- Nut for a fine stainless spindle, M3 x 0.35. One design serves two places in a fibre splicer: a micrometer that shifts a fibre, and a screw that focuses a microscope. Four per machine, 6,000 a year.
- Seat in both places: a 5.0 bore through a 7 mm aluminium wall. Datum: the wall's face that takes the thrust, positive into the wall.
- Micrometer: pushes the nut into the wall with up to 12 N. Its travel is 0.3 each way and ends on the nut itself. At mid travel a clip 4 across stands at -1.3, and a wheel's nose 4.3 across at 7.3.
- Focus screw: pulls the nut the other way, with about 1.2 N.
- The nut must never turn or rock in its wall. The spindle steps by fractions of a micron, so the thread must run true to the seat.
- Greased for life, -10 to 50 °C.

Stainless running on aluminium would gall, so the thread gets its own brass nut. C360 turns cleanly, and thread and seat are cut in one chucking so that they share an axis.

The body is 5.03 mm across for the 5.0 mm bore. This press fit stops it from turning and holds the focus screw's 1.2 N, which pulls away from the flange. A short taper at the tip starts it in the bore.

The press also squeezes the nut's 1 mm wall and closes the thread by 0.010 to 0.014 mm. That is over half of the least play in an ordinary M3 x 0.35 thread, and a closer one could bind. So once the nut is in its wall, an M3 x 0.35 tap is run through it again. The tap follows the thread already there, which keeps it true to the seat. The chips are washed out before the thread is greased.

A flange 6.5 mm across and 1 mm thick lies on the thrust face and takes the micrometer's 12 N, so that load never works on the press fit. The body is 7 mm long and ends flush with the far side of the wall. The nut's faces at -1 and 7 then leave 0.3 mm to the clip and to the wheel's nose.

The thread runs the full 8 mm, nearly 23 turns, which spreads wear and keeps the spindle from rocking.

The part in build123d (millimetres):

```python
"""Spindle nut."""

from functools import cache
from build123d import *

DRIVE_WALL = 7.0
NUT_SEAT_D = 5.0
APART = Mode.PRIVATE


def outline(corners):
    """A sketch through corners (u, v), or (u, v, radius) where they are rounded."""
    points = [c[:2] for c in corners]
    area = sum(a[0] * b[1] - a[1] * b[0] for a, b in zip(points, points[1:] + points[:1]))
    with BuildSketch(mode=APART) as sketch:
        Polygon(*(points if area > 0 else points[::-1]), align=None)
        for radius in sorted({c[2] for c in corners if len(c) > 2 and c[2] > 0}):
            places = [Vector(c[:2]) for c in corners if len(c) > 2 and c[2] == radius]
            fillet([v for v in sketch.vertices() if any((Vector(v) - place).length < 1e-4 for place in places)], radius)
    return sketch.face()


def spun(profile, mode=Mode.ADD):
    """A profile (radius, z) revolved about z."""
    revolve(Plane.XZ * outline(profile), Axis.Z, mode=mode)


@cache
def make_spindle_nut():
    """Tapped M3 x 0.35, and again once pressed into its wall, which closes the thread; its flange is below z = 0."""
    r = NUT_SEAT_D / 2 + 0.015
    with BuildPart() as p:
        spun([(1.5, -1), (3.25, -1), (3.25, 0), (r, 0), (r, DRIVE_WALL - 0.4), (2.3, DRIVE_WALL), (1.5, DRIVE_WALL)])
    return p.part


result = make_spindle_nut()
```
